- Closes the lower right side of a machine cabinet, with its front and rear corners.
- Datum: floor, middle of the front; x right, y back, z up.
- Frame to cover: outer face x 928, from y 25 to 1395, z 100 upward. It is 40 mm tube: a post at each end, a sill up to z 140, and the next tube along the side only from z 707. The deck's skirt ends at z 670.
- A drawer front ends at x 708; a rear panel ends at x 710.
- Stay within x 970 and y 0 to 1420.
- Door for the electrics: leaf 1196 x 466, 7 kg, centred at y 710, z 395, 2 mm gap all round. Two hinges on its rear edge, 346 apart, with their pins in the middle of the gap. Each takes two screws in the cabinet, 24 apart and 14 behind the pin.
- On the rear face: 80 mm fan at x 841, z 560, fixings on 71.5, fingers kept out. At x 831: mains inlet 27.5 x 47.5 at z 220, 22 mm sockets at z 320 and 380, M14 air union at z 440.
- 300 a year.

Three panels would mean two seams to weld and grind on visible corners. One sheet folded round the frame avoids them: the blank is under 1.9 m long and 581 high, which a normal sheet and brake take.

I use 1.5 mm DC01, laser-cut with every opening in the same program, so the sockets cost only cutting time. The side lies flat on the frame at x 928. Front and rear faces stand 18.5 mm off the frame, and a 20 mm return stiffens each free edge beside drawer and rear panel.

The doorway is 1200 x 470. It leaves 105 mm of sheet before and behind it, enough for the hinges, which get 3.2 mm pilot holes for tapping screws. A plain strip above it is too weak: 40 mm high and 1200 long, with no tube behind it, it bows about 10 mm under a push of 50 N. So its upper edge has a 15 mm lip turned outward under the deck's skirt, from y 70 to 1350; that cuts the bow to about 4 mm, twist included. The lip lies 1.5 mm below the skirt, so that it can't hold the deck off the frame, and a 2 mm notch at each end frees its bend. Nine slots, 6 mm high at a pitch of 9, fill the fan's circle, so the panel is its own finger guard. The leg is welded to the frame and powder-coated with it.

CAD program (build123d, mm):

```python
"""Right leg."""

import math
from build123d import *

DEPTH = 1420
BAND = 670
SKIN = 1.5
LEG_X, LEG_Y = 710, 5
BUTTON_HOLE = 22.3
FRAME_X = 928
FRAME_FRONT = 25
FRAME_REAR = 1395
FRAME_LOW = 100
DOOR_GAP = 2
HINGE_IN = 60
HINGE_HOLES = (14, 12)
PILOT = 3.2
LOWER_DOOR = (1196, 466)
LOWER_DOOR_AT = (710, 395)
LIP, LIP_ENDS, LIP_DROP, LIP_NOTCH = 15, (70, 1350), 1.5, 2  # above the doorway; drop: how far it lies below the deck's skirt
TUBE_COVER = (246, 1886)
SOCKET_X, MAINS_Z, DATA_Z, RELAY_Z, AIR_Z, WATER_Z = 831, 220, 320, 380, 440, (440, 520)
FAN, FAN_X, FAN_Z, FAN_HOLES = 80, 841, 560, 71.5
PORT_HOLE, INLET_CUT = 14.2, (27.5, 47.5)
CLEAR = {3: 3.4, 4: 4.5, 5: 5.5, 6: 6.6, 8: 9}
X, Y, Z = Vector(1, 0, 0), Vector(0, 1, 0), Vector(0, 0, 1)
SIDES = (1, -1)
CUT = Mode.SUBTRACT


def grid(a, b):
    """Four points on a rectangle about the origin."""
    return [(i * a / 2, j * b / 2) for i in SIDES for j in SIDES]


def tangents(before, corner, after, radius):
    """Where an arc of that radius leaves and joins the two lines at a corner, and its middle."""
    a, b = (before - corner).normalized(), (after - corner).normalized()
    half = math.radians(a.get_angle(b)) / 2
    return corner + a * (radius / math.tan(half)), corner + (a + b).normalized() * (radius / math.sin(half) - radius), corner + b * (radius / math.tan(half))


def outline(plane, corners):
    """A closed sketch through corners (u, v), or (u, v, radius) where they are rounded."""
    points, edges, ends = [Vector(*c[:2]) for c in corners], [], []
    for k, corner in enumerate(corners):
        if corner[2:] and corner[2]:
            arc = tangents(points[k - 1], points[k], points[(k + 1) % len(points)], corner[2])
            edges.append(Edge.make_three_point_arc(*arc))
            ends.append((arc[0], arc[2]))
        else:
            ends.append((points[k], points[k]))
    edges += [Edge.make_line(a[1], b[0]) for a, b in zip(ends, ends[1:] + ends[:1]) if (a[1] - b[0]).length > 1e-6]
    return plane * Face(Wire(edges))


def prism(plane, corners, length, mode=Mode.ADD):
    extrude(outline(plane, corners), amount=length, dir=plane.z_dir, mode=mode)


def slab(plane, size, length, radius=0, at=((0, 0),), mode=Mode.ADD):
    """Rectangles with round corners, extruded from the plane."""
    corners = [(i * size[0] / 2, j * size[1] / 2) for i, j in ((1, 1), (-1, 1), (-1, -1), (1, -1))]
    extrude([outline(plane, [(u + a, v + b, radius) for a, b in corners]) for u, v in at], amount=length, dir=plane.z_dir, mode=mode)


def slots(plane, size, length, at=((0, 0),), mode=CUT):
    """Slots with round ends, along the longer of their two sizes."""
    with BuildSketch(plane, mode=Mode.PRIVATE) as sketch:
        with Locations(*at):
            SlotOverall(max(size), min(size), rotation=90 * (size[1] > size[0]))
    extrude(sketch.sketch, amount=length, dir=plane.z_dir, mode=mode)


def rods(points, way, d, length, mode=Mode.ADD):
    with Locations([Plane(origin=p, z_dir=way).location for p in points]):
        Cylinder(d / 2, length, align=(Align.CENTER, Align.CENTER, Align.MIN), mode=mode)


def holes(points, way, d, depth):
    rods(points, way, d, depth, CUT)


def fold(plane, path, t, length):
    """Sheet folded along a path, with its thickness to the left of it, extruded from the plane."""
    points = [Vector(*p) for p in path]
    ways = [(b - a).normalized() for a, b in zip(points, points[1:])]
    near, far = [], []
    for p, a, b in zip(points, ways[:1] + ways, ways + ways[-1:]):
        turn, q = a.cross(b).Z, p + Z.cross(a + b) * (t / (1 + a.dot(b)))
        radii = (0, 0) if abs(turn) < 1e-9 else (2 * t, t) if turn > 0 else (t, 2 * t)
        near.append((p.X, p.Y, radii[0]))
        far.append((q.X, q.Y, radii[1]))
    prism(plane, near + far[::-1], length)


def lower_door_seat(side):
    return Plane((side * (FRAME_X + SKIN), *LOWER_DOOR_AT), -Y, side * X)


def hinge_places(size):
    gaps = 3 if size == TUBE_COVER else 1
    return [(-size[0] / 2 - DOOR_GAP / 2, (1 - 2 * k / gaps) * (size[1] / 2 - HINGE_IN)) for k in range(gaps + 1)]


def hinge_holes(size, leaf):
    """Pilot holes for the leaves on the door (1) or on the cabinet (-1)."""
    return [(u + leaf * HINGE_HOLES[0], v + s * HINGE_HOLES[1]) for u, v in hinge_places(size) for s in SIDES]


def doorway(plane, size):
    slab(plane.offset(-SKIN), (size[0] + 2 * DOOR_GAP, size[1] + 2 * DOOR_GAP), SKIN, 3, mode=CUT)
    holes([plane.from_local_coords(p) for p in hinge_holes(size, -1)], -plane.z_dir, PILOT, SKIN)


side = 1

x, out, rear = side * LEG_X, side * (FRAME_X + SKIN), DEPTH - LEG_Y
path = [(x, FRAME_FRONT), (x, LEG_Y), (out, LEG_Y), (out, rear), (x, rear), (x, FRAME_REAR)]
back = Plane((0, rear, 0), X, -Y)
with BuildPart() as part:
    fold(Plane.XY.offset(FRAME_LOW), path[::side], SKIN, BAND - FRAME_LOW)
    # The upper edge gives way to a lip turned outward, with a notch at each end of its bend
    (start, end), top = LIP_ENDS, BAND - LIP_DROP
    low = top - 3 * SKIN
    slab(Plane.YZ.offset(side * FRAME_X), (end - start + 2 * LIP_NOTCH, 2 * (BAND - low)), side * SKIN, at=[((start + end) / 2, BAND)], mode=CUT)
    fold(Plane.XZ.offset(-end), [(side * (FRAME_X + LIP), top), (side * FRAME_X, top), (side * FRAME_X, low)][::side], SKIN, end - start)
    doorway(lower_door_seat(side), LOWER_DOOR)
    if side > 0:  # fan, mains, data and relay contacts
        for k in range(-4, 5):
            slots(back, (2 * round(math.sqrt((FAN / 2 - 2) ** 2 - (9 * k) ** 2)), 6), SKIN, [(FAN_X, FAN_Z + 9 * k)])
        holes([(FAN_X + u, rear, FAN_Z + v) for u, v in grid(FAN_HOLES, FAN_HOLES)], -Y, CLEAR[4], SKIN)
        slab(back, INLET_CUT, SKIN, 1, [(SOCKET_X, MAINS_Z)], CUT)
        holes([(SOCKET_X, rear, z) for z in (DATA_Z, RELAY_Z)], -Y, BUTTON_HOLE, SKIN)
    holes([(side * SOCKET_X, rear, z) for z in ((AIR_Z,) if side > 0 else WATER_Z)], -Y, PORT_HOLE, SKIN)

result = part.part
```
